Injection molds stand on a long steel tray, and this part forms one of its two long sides. Take the tray's underside and the ends of its cross ribs as datums: the ribs are 60 mm high with a 5 mm floor on top, and end against this part. Two end plates stand 2,988 mm apart. Four guide lugs, by which a storage tower steers the tray, have their back faces 50 mm outside the rib ends and their centres 3 mm below the underside. A 20 mm thick rib, welded to the back of each lug, ties it to this part's wall. The ribs carry the molds' weight directly, so the side takes the lugs' push and knocks from molds on a crane, and keeps the tray straight. It must have no edge that catches a mold, and the empty tray should stay light. 24 a year.

A flat wall would bend at the first knock, while a channel stiffens itself in both directions. I fold it from 5 mm S235 with both flanges outward, which leaves a smooth wall toward the molds and a flat face for welding ribs and floor.

The flanges are 50 mm wide because the guide lugs begin there: the lower one meets their back faces. Its 5 mm edge alone would twist under their push, so the ribs behind the lugs take it on into the wall. The upper one makes a blunt rim.

At 160 mm high, the wall stands 95 mm above the floor. Its second moment of area is about 4.2 million mm⁴, enough to keep a 3 m tray straight, for some 28.5 kg a side.

The length is the full 2,988 mm between the end plates, in one piece without a joint. Two bends with a 6 mm inside radius are all the press brake has to do.

CAD program (FreeCAD, mm):

```python
"""Tray side."""

import FreeCAD as App
import Part
from FreeCAD import Vector

TRAY_L = 3000
TRAY_H = 160
TRAY_FLANGE = 50
TRAY_T = 5
TRAY_BEND_R = 6
TRAY_END_T = 6
TRAY_IN_L = TRAY_L - 2 * TRAY_END_T


def rounded_block(inset, radius):
    """Block along x, inset from the web and flanges, with its two long web edges rounded."""
    block = Part.makeBox(
        TRAY_IN_L, TRAY_FLANGE - inset, TRAY_H - 2 * inset,
        Vector(-TRAY_IN_L / 2, inset, inset),
    )
    edges = [e for e in block.Edges
             if e.Length > TRAY_H + 1 and abs(e.CenterOfMass.y - inset) < 0.001]
    return block.makeFillet(radius, edges)


def make_tray_side():
    outside = rounded_block(0, TRAY_BEND_R + TRAY_T)
    inside = rounded_block(TRAY_T, TRAY_BEND_R)
    return outside.cut(inside)


result = make_tray_side()
Part.show(result)
```
